Long fences keep parked wafer pods from sliding off a shelf. Two of these brackets hold each fence to the shelf beam. Datum: shelf middle (y, outward), beam underside (z), bracket middle (x).

- Beam: from y 45 to 155, with a T-slot for M6 nuts along y 100, and 5 mm locating holes at x 0, y 74 and 141.
- A floor strip under the shelf ends at y 60.
- At some brackets a screw with an 18 mm washer hangs 7.6 mm below the beam at x 0, y 120. One design must serve all places.
- Fence: outer face at y 230, M6 threads at x ±12, z 97.
- A hand's 250 N on the fence's free end puts 486 N on the nearer bracket (250 x 1595 / 820), outward or down.
- Cleanroom, wiped with alcohol and water.
- 1600 a year.

An L reaches from under the beam to the back of the fence, and a slice of extruded angle already has that shape. Each bracket is 45 mm of 180 x 120 x 12 mm angle in 6061-T6, sawn, drilled, countersunk, tumbled and anodised.

The foot runs in to y 62, 2 mm short of the floor strip. That leaves 38 mm between the slot screws and its inner end, which bears up against the beam when the fence is pushed outward.

Slot nuts alone would let the bracket slew, so two spring pins, 67 mm apart, go through the foot into the beam.

A 20 mm hole clears the hanging screw and washer. All brackets have it, so there is only one part to stock. It is also the weakest place: 486 N x 103 mm = 50 N·m, on 25 x 12² / 6 = 600 mm³, gives 83 MPa against 240.

The fence screws sit in countersinks, so no heads stand out at the back.

The part in OpenSCAD (millimetres):

```openscad
// Fence bracket. A slice of angle, with its heel on the x axis.
// The heel lies at the brief's y 242, z -12; here y runs inward, toward the shelf middle.

$fn = 96;

CLEAR = 6.6;   // M6
CSINK_D = 13.5;
SHELF_W = 310;
BEAM_W = 110;
BEAM_Y = (SHELF_W - BEAM_W) / 2;
FENCE_Y = 230;
FENCE_UP = 97;
BRACKET_W = 45;
BRACKET_L = 180;
BRACKET_H = 120;
BRACKET_T = 12;
BRACKET_SCREW_X = [-12, 12];
BRACKET_Y = FENCE_Y + BRACKET_T;
ACCESS_D = 20;
SPRING_PIN_D = 5;
SPRING_PIN_Y = [74, 141];
LONE_PIN_Y = 120;
eps = 0.01;

module angle() {
    rotate([90, 0, 90])
        linear_extrude(BRACKET_W, center = true)
            union() {
                square([BRACKET_L, BRACKET_T]);
                square([BRACKET_T, BRACKET_H]);
            }
}

// Up through a leg that lies on z = 0
module hole(d) {
    translate([0, 0, -eps])
        cylinder(h = BRACKET_T + 2 * eps, d = d);
}

// A hole with a 90 degree countersink at z = 0
module countersunk_hole(d, sink_d) {
    hole(d);
    translate([0, 0, -eps])
        cylinder(h = sink_d / 2 + eps, r1 = sink_d / 2 + eps, r2 = 0);
}

difference() {
    angle();
    for (x = BRACKET_SCREW_X)
        translate([x, BRACKET_Y - BEAM_Y, 0])
            hole(CLEAR);
    for (y = SPRING_PIN_Y)
        translate([0, BRACKET_Y - y, 0])
            hole(SPRING_PIN_D);
    translate([0, BRACKET_Y - LONE_PIN_Y, 0])
        hole(ACCESS_D);   // clears the screw and washer that hang below the beam
    for (x = BRACKET_SCREW_X)
        translate([x, 0, BRACKET_T + FENCE_UP])
            rotate([-90, 0, 0])
                countersunk_hole(CLEAR, CSINK_D);
}
```
